- Closes the side of a camera mast that looks at the supermarket shelf. Must come off for service and look clean.
- Datum: the mast's middle; heights from the floor, in mm.
- It meets two side covers of white ABS, whose edges stand 270 apart outside, from 262.5 up to about 1,710.
- The covers carry eight M4 threads, 115 either side of the middle, at heights 330, 760, 1,190 and 1,620. Their seats lie 10.25 in front of the covers' edges.
- Nothing may stand more than 17 in front of those edges.
- Six lamps, each 120 × 90, shine out at 482, 690, 898, 1,106, 1,314 and 1,522.
- Eight lenses up to 37 across look out at 300, 362, 570, 794, 1,002, 1,210, 1,434 and 1,661.
- 200 a year, with little money for tools.

At 1.45 m long and 200 a year, this lid is thermoformed from ABS with a 3 mm wall over one raised tool. An injection tool of that length would cost far more.

It is only 13 mm deep. Its rim is nearly all edge radius of about 12 mm, so it lifts off the tool without further draft and hides the joint at the side.

The router cuts six lamp openings of 122 × 84 mm with 10 mm corners, and eight round ones of 44 mm for the lenses. The narrowest bridge between two openings, at the lowest lenses, is 18 mm. That leaves room to bond a pane with a 6 mm lap behind each.

Eight 4.5 mm holes take the screws. The side covers are of the same plastic, so all three grow alike with warmth and plain holes are enough.

CAD program (CadQuery, mm):

```python
"""Mast face. y runs across from the mast's middle, z up from the floor, and x toward the shelf from the robot's middle; the side covers' edges lie at x = 254.75."""

import math
import cadquery as cq

STRIP_LOW = 262
MAST_TOP = 1710
WALL = 3
JOINT_GAP = 1
BOND = 0.15
MAST_OUT, MAST_HALF = 268, 135
MAST_DRAFT, MAST_EDGE = 2.6, 12
MAST_LOW = STRIP_LOW + 0.5
FACE_SPLIT = MAST_OUT - MAST_EDGE - 1
CLEAR = {3: 3.4, 4: 4.5, 5: 5.5, 6: 6.6, 8: 9}
LUG_HOLE = 17
MAST_LUG_Z = (330, 760, 1190, 1620)
CAMERA_X = 207
CAMERA_FIRST, CAMERA_PITCH, CAMERA_AIMS, RANGER_Z = 378, 208, (-15, -15, 0, 0, 0, 15, 30), 300
CAMERA_Z = [CAMERA_FIRST + k * CAMERA_PITCH for k in range(len(CAMERA_AIMS))]
LAMP_Z = [z + CAMERA_PITCH / 2 for z in CAMERA_Z[:-1]]
LAMP_OPENING = (122, 84)
LENS_OPENING = 44


def tan(degrees):
    return math.tan(math.radians(degrees))


SCREW_Y = MAST_HALF - WALL - BOND - LUG_HOLE
FACE_SCREWS = [(way * SCREW_Y, z) for way in (-1, 1) for z in MAST_LUG_Z]
LENS_Z = [RANGER_Z] + [z + round((MAST_OUT - CAMERA_X) * tan(aim)) for z, aim in zip(CAMERA_Z, CAMERA_AIMS)]


def face_form(inset, past=20):
    """Half of the mast's outer side, running past the seam, its top falling from the seam by the draft."""
    back, low = FACE_SPLIT - 15, MAST_LOW - 40
    half, top = MAST_HALF - inset, MAST_TOP - inset
    slope = tan(MAST_DRAFT)
    return (
        cq.Workplane("YZ", origin=(back, 0, 0))
        .polyline([(-half, low), (past, low), (past, top + past * slope), (-half, top - half * slope)])
        .close()
        .extrude(MAST_OUT - inset - back)
        .edges(">X and <Y")
        .fillet(MAST_EDGE + 0.5 - inset)
        .faces(">Z")
        .edges("not(<X or >Y)")
        .fillet(MAST_EDGE - inset)
    )


# One half of the shell, up to the seam, and its mirror image
clip = cq.Workplane(origin=(FACE_SPLIT + JOINT_GAP / 4, -200, MAST_LOW)).box(100, 200, 1600, centered=False)
cover = face_form(0).cut(face_form(WALL)).intersect(clip).mirror("XZ", union=True)

# Openings for the lamps and lenses, and the screw holes
plane = cq.Workplane("YZ", origin=(MAST_OUT - WALL - 1, 0, 0))
lamps = plane.pushPoints([(0, z) for z in LAMP_Z]).rect(*LAMP_OPENING).extrude(10).edges("|X").fillet(10)
lenses = plane.pushPoints([(0, z) for z in LENS_Z]).circle(LENS_OPENING / 2).extrude(10)
screws = plane.pushPoints(FACE_SCREWS).circle(CLEAR[4] / 2).extrude(10)

result = cover.cut(lamps).cut(lenses).cut(screws)
```
